The toy dinosaur's arms carry a mock pivot at the wrist, a disc like a tiny slotted screw. Nothing turns there, but a child will pick at it.

What it fits, measured down from the arm's outer face:
- a recess 2.66 mm across and 0.5 mm deep;
- from there a hole 1.86 mm across, down to 2.15 mm.

What it must do:
- stand out by 0.5 mm, with no sharp edge;
- stay in under a 50 N pull;
- suit a run of 240,000 a year.

At this size a hollow skirt would have walls too thin to mould well, so the cap is a solid ABS pin with a head, bonded in.

The head is 2.6 mm across and 1 mm thick, half of it sunk in the recess. The shank is 1.8 mm across and 1.6 mm long, which leaves 0.05 mm under its end, so the head seats first. Shank, its end, the head's underside and its sunk edge together give about 18 mm² of bond. A 50 N pull is then 2.8 MPa on average, to be proved by a pull test.

The slot is 0.6 mm deep and leaves 0.4 mm of head below it. The rim is rounded to 0.3 mm.

The part in CadQuery (millimetres):

```python
"""Wrist cap. A slotted head on a shank, as it is too small for a skirt.

The shank's end is at z = 0 and the head is on top; the arm's outer face lies at z = 2.1.
"""

import cadquery as cq

WRIST_CAP = (2.6, 1.8)
CAP_L = 2.6
CAP_T = 1


def cap_slot(d):
    return (
        cq.Workplane("XY", origin=(0, 0, CAP_L))
        .rect(0.42 * d, 0.2 * d)
        .extrude(-0.6 * CAP_T)
        .edges("|Z")
        .fillet(0.15)
    )


d, shank = WRIST_CAP
cap = (
    cq.Workplane("XY")
    .circle(shank / 2)
    .extrude(CAP_L - CAP_T)
    .faces(">Z")
    .workplane()
    .circle(d / 2)
    .extrude(CAP_T)
    .faces(">Z")
    .edges()
    .fillet(0.3)
    .cut(cap_slot(d))
)

result = cap
```
